Stacked 76.65 mm long, these sheets form the stator core of a small servo motor that gives 1 N m at 6,700 rpm with a ten-pole rotor, so the field alternates at 558 Hz. About the shaft's axis, the core is shrunk into a 58 mm bore in a housing of stainless steel 316, which expands more than the core and carries off its heat, and surrounds a rotor 31 mm across; it bears twelve coils, each of 44 turns of 0.5 mm wire round its own tooth, over slot liners 0.25 mm thick, wound by a needle through the slot's mouth. Moulded insulators at both ends locate by three 1.5 mm pegs at 26.4 mm radius, 120° apart and in line with teeth. Sheets for 1,000 such stacks are needed a year.

At 558 Hz eddy currents matter, so I take a thin, low-loss sheet: 0.35 mm M270-35A. A stack takes 76.65/0.35 = 219 sheets, and 219,000 a year pay for a progressive die, which pierces pilots, slots and bore and then blanks the outline. The sheets have no interlocks: the strip comes coated with a bonding varnish, which insulates them from each other and, baked under pressure, holds the stack together before it is wound.

The outside is 58.06 mm, 0.06 mm tight in the housing, for grip and heat flow. The 32 mm bore leaves a gap of 0.5 mm to the rotor.

The twelve teeth have parallel sides, 4.6 mm apart, so the flux density stays even along them. Half of each tooth's flux turns each way into the back iron, which needs 2.3 mm and has at least 2.9 mm behind the slots. Each half slot offers 26.6 mm² for 8.6 mm² of copper, with liner and needle. The mouth is 2 mm wide, enough for the needle, and the tooth tips are at least 1.5 mm thick.

Three 1.6 mm holes behind teeth take the pegs, where they disturb the flux least.

The part in CadQuery (millimetres):

```python
"""Stator lamination."""

import math
import cadquery as cq


def polar(radius, angle):
    return radius * math.cos(math.radians(angle)), radius * math.sin(math.radians(angle))


def turned(x, y, angle):
    return polar(math.hypot(x, y), math.degrees(math.atan2(y, x)) + angle)


def tan(angle):
    return math.tan(math.radians(angle))


STATOR_SHEET = 0.35
STATOR_D, STATOR_BORE, SHRINK_FIT = 58, 32, 0.06  # goes in at 180 C; the shell gives up 0.024 of the fit at 125 C
TEETH, TOOTH_W, TOOTH_TIP, TOOTH_ROOT, SLOT_MOUTH, SLOT_ROUND = 12, 4.6, 17.4, 25.2, 2, 0.25
TOOTH_ANGLE = 360 / TEETH
PEGS = 3
PEG_R = 26.4
PEG_HOLE = 1.6


def slot_corners():
    """A stator slot about +x, open to the bore."""
    side, half = TOOTH_W / 2, TOOTH_ANGLE / 2
    lip = TOOTH_TIP / math.cos(math.radians(half)) - SLOT_MOUTH / 2 * tan(half)
    flank = [
        (STATOR_BORE / 2 - 1, -SLOT_MOUTH / 2),
        (lip, -SLOT_MOUTH / 2),
        turned(TOOTH_TIP, side, -half),
        turned(TOOTH_ROOT, side, -half),
    ]
    return [*flank, (TOOTH_ROOT / math.cos(math.radians(half)), 0), *[(x, -y) for x, y in flank[::-1]]]


# the four corners beside the teeth are rounded; the mouth and the slot's peak stay sharp
slot = (
    cq.Workplane("XY")
    .polyline(slot_corners())
    .close()
    .extrude(STATOR_SHEET)
    .edges("|Z")
    .filter(lambda e: abs(e.Center().y) > SLOT_MOUTH)
    .fillet(SLOT_ROUND)
)

sheet = (
    cq.Workplane("XY")
    .circle((STATOR_D + SHRINK_FIT) / 2)
    .circle(STATOR_BORE / 2)
    .polarArray(PEG_R, 0, 360, PEGS)
    .circle(PEG_HOLE / 2)
    .extrude(STATOR_SHEET)
)
for i in range(TEETH):
    sheet = sheet.cut(slot.rotate((0, 0, 0), (0, 0, 1), (i + 0.5) * TOOTH_ANGLE))

result = sheet
```
